In two joints of a robot arm, a servo drives a greased strain wave gear. This part joins the servo to the gear case and keeps the grease in. It must come out backward with the servo.

Take the gear case's back face as zero, plus toward the gear. The case has a Ø72 bore, free for 9 mm, and four M2.5 threads on Ø77. The casting round it leaves a Ø82 hole. The servo is 40 mm square and weighs 0.68 kg. It has a Ø30 x 2.5 pilot, an Ø8 shaft and two M4 screws on Ø46, on a diagonal. Its face lies at −2.5, behind a 0.5 mm shim. An 8 x 18 x 4 lip seal runs on the shaft. On one side, cables need everything beyond 39 mm from the axis. Counted from the middle of that side, the M2.5 threads lie at 60° and 120° both ways; the M4 screws, seen from the servo, lie at 45° clockwise and opposite. The servo's peak torque is 1 N m. Make 1,200 a year.

Loads are small; what counts is that shaft and gear share one axis and that no grease escapes. A turned disc of 6061-T6 does both, with every fit round the same centre.

A spigot of Ø71.96 fills the case's bore for its full 9 mm. It carries a groove for a 69 x 1.5 O-ring. The rim behind it is 2 mm thick and Ø81.4, so that it passes the casting's hole, and takes the four M2.5 screws from behind, where a fitter can reach them.

The servo's pilot sits in a Ø30 recess and the lip seal in an Ø18 seat on the gear side, with 4.5 mm of metal between the two. The servo's M4 threads are blind, 6 mm deep, and even the drill's point leaves 2.6 mm toward the grease. A flat 38.2 mm from the axis clears the cables. It cuts only the rim, as the spigot ends at 36.

The model, in build123d:

```python
"""Motor plate 20. Closes the grease room and carries the servo; its screws are reached from behind.

z = 0 is the output face of the gear's bearing, so the gear case's back face lies at z = -58.5; +z points toward the gear, and +x to the cables."""

import math
from types import SimpleNamespace as Sizes
from typing import NamedTuple
from build123d import *

SLIP = 0.04  # taken off the spigot: near the mean play of H7/g6, which is 0.035 here
PITCH = {2: 0.4, 2.5: 0.45, 3: 0.5, 4: 0.7, 5: 0.8, 6: 1, 12: 1, 30: 1}
CLEAR = {2: 2.4, 2.5: 2.9, 3: 3.4, 4: 4.5, 5: 5.5, 6: 6.6, 8: 9}
POINT = 0.3  # length of a drill's point, in diameters
BEARING_DEPTH = 17
HUB_FLANGE = 3
HUB_GAP = 0.5
PLATE_SPIGOT = 9
PLATE_FLANGE = 2
CASE_PILOT = 2.5
SEAL_WIDTH, INPUT_SEAL_D, OUTPUT_SEAL_WIDE, CORD = 4, 18, 7, 1.5
PLATE_ANGLES = (60, 120, 240, 300)
STOP_RING = 11


def cartridge(**given):
    """A cartridge's sizes, with the heights that follow from them."""
    c = Sizes(**given)
    c.ring_front = -BEARING_DEPTH - c.cup_length
    c.ring_back = c.ring_front - c.ring_width
    c.plate_front = c.ring_back - HUB_FLANGE - HUB_GAP
    c.case_back = c.plate_front - PLATE_SPIGOT
    c.mount_z = c.case_back + CASE_PILOT
    c.plate_back = c.case_back - PLATE_FLANGE
    c.flange_front = c.mount_z + c.flange_width
    c.flat_x = c.case_d / 2 + 0.2
    c.flats = [(0, c.flat_x), *[(a, c.pilot_d / 2 + 0.2) for a in c.eased]] if c.stop else []  # direction and distance; the eased ones take the flange's corners off
    c.stop_r = (c.inner_d + OUTPUT_SEAL_WIDE + STOP_RING) / 2
    c.keys = [360 * k / c.count for k in range(1, c.count)]  # between the bearing's screws
    return c


GEAR_20 = dict(count=8, output_pcd=34, boss_d=32, boss_bore=16, boss_pcd=24, boss=3, cup_d=51, cup_length=21.5, ring_d=70, ring_pcd=62, ring_width=7.5, room_d=54,
               flange_width=9, mount_screw=4, spigot_d=72, plate_pcd=77, pilot_d=82, eased=())
SIZE_20 = cartridge(**GEAR_20, bearing_d=70, bearing_pcd=62, bearing_screw=3, inner_d=46, gland_d=54, web=7, case_d=76, flange_d=100, mount_pcd=90, stop=True)
SERVO_80 = Sizes(side=40, lengths=(48, 28, 18), pilot_d=30, pilot=2.5, shaft_d=8, shaft=25, flat=7, pcd=46, screw=4, rotor_d=21)


def polar(r, angle):
    return (r * math.cos(math.radians(angle)), r * math.sin(math.radians(angle)))


def circle(pcd, count, start=0):
    """Points evenly spaced on a pitch circle."""
    return [polar(pcd / 2, start + 360 * k / count) for k in range(count)]


def spaced(pcd, angles):
    return [polar(pcd / 2, a) for a in angles]


def outline(points, plane=Plane.XY):
    """A closed sketch through (u, v) points; a third number rounds that corner."""
    face = Face(Wire.make_polygon([(*p[:2], 0) for p in points]))
    for u, v, radius in (p for p in points if len(p) > 2):
        face = face.fillet_2d(radius, [min(face.vertices(), key=lambda c: math.hypot(c.X - u, c.Y - v))])
    return face.moved(plane.location)


def half_section(points):
    """(radius, z) points, to be revolved about Z."""
    return outline(points, Plane.XZ)


def under(z):
    return Plane((0, 0, z), (1, 0, 0), (0, 0, -1))


class Holes(NamedTuple):
    """A line of a hole table. kind: drilled, tapped, reamed, sunk (90 degrees), milled or bored (both with a flat floor)."""

    kind: str
    d: float
    depth: float
    face: Plane  # where the holes enter; its z points out of the work
    at: list = [(0, 0)]
    through: bool = False
    lead: float = 0  # lead-in chamfer
    cored: float = 0  # diameter that is open already
    corner: float = 0  # radius between the wall and a flat floor

    @property
    def drill_d(self):
        return {"tapped": self.d - PITCH.get(self.d, 0), "reamed": round(self.d - (0.2 if self.d > 3 else 0.1), 1)}.get(self.kind, self.d)

    @property
    def drill_depth(self):
        return self.depth + {"tapped": 2 * PITCH.get(self.d, 0), "reamed": 0.7}.get(self.kind, 0)

    def section(self):
        r, core = self.d / 2, self.drill_d / 2
        if self.kind == "sunk":
            return half_section([(0, 0), (r, 0), (0, -r)])
        foot = (r, -self.depth, self.corner) if self.corner else (r, -self.depth)
        wall = [(r + self.lead, 0), (r, -self.lead), foot] if self.lead else [(r, 0), foot]
        if self.through or self.kind in ("milled", "bored"):
            return half_section([(0, 0), *wall, (0, -self.depth)])
        step = [(core, -self.depth), (core, -self.drill_depth)] if core < r else []
        return half_section([(0, 0), *wall, *step, (0, -self.drill_depth - POINT * self.drill_d)])

    def places(self, lift=0, turn=0):
        """Where the screws or pins of these holes stand, lifted off the face."""
        return [self.face.location * Location((*p, lift), turn) for p in self.at]


def drill(table):
    """Cuts a hole table into the part that is being built."""
    for row in table.values():
        cutter = Solid.revolve(row.section(), 360, Axis.Z)
        add([cutter.moved(place) for place in row.places()], mode=Mode.SUBTRACT)


def through(kind, d, depth, face, at=((0, 0),), **more):
    return Holes(kind, d, depth, face, list(at), True, **more)


def clearance(screw, depth, face, at):
    return through("drilled", CLEAR[screw], depth, face, at)


def lathe(section, table=None):
    with BuildPart() as piece:
        revolve(half_section(section))
        drill(table or {})
    return piece.part


def motor_plate_section(c):
    r, rim, groove, seal = (c.spigot_d - SLIP) / 2, c.pilot_d / 2 - 0.3, c.spigot_d / 2 - 0.8 * CORD, c.plate_front - SEAL_WIDTH
    return [(INPUT_SEAL_D / 2 + 0.4, c.plate_front), (r - 0.3, c.plate_front), (r, c.plate_front - 0.3), (r, c.plate_front - 0.9), (groove, c.plate_front - 0.9), (groove, c.plate_front - 2.9), (r, c.plate_front - 2.9),
            (r, c.case_back), (rim, c.case_back), (rim, c.plate_back + 0.4), (rim - 0.4, c.plate_back),
            (SERVO_80.pilot_d / 2 + 0.4, c.plate_back), (SERVO_80.pilot_d / 2, c.plate_back + 0.4), (SERVO_80.pilot_d / 2, c.plate_back + SERVO_80.pilot), (6, c.plate_back + SERVO_80.pilot),
            (6, seal), (INPUT_SEAL_D / 2, seal), (INPUT_SEAL_D / 2, c.plate_front - 0.4)]


def motor_plate_holes(c):
    return {
        "case": clearance(2.5, PLATE_FLANGE, under(c.plate_back), spaced(c.plate_pcd, PLATE_ANGLES)),
        "motor": Holes("tapped", 4, 6, under(c.plate_back), circle(SERVO_80.pcd, 2, -45)),  # blind: the grease room lies behind
    }


c = SIZE_20
c = c
section = motor_plate_section(c)
table = motor_plate_holes(c)

with BuildPart() as piece:
    add(lathe(section, table))
    for angle, distance in c.flats:
        split(bisect_by=Plane(polar(distance, angle), z_dir=(*polar(1, angle), 0)), keep=Keep.BOTTOM)

result = piece.part
```
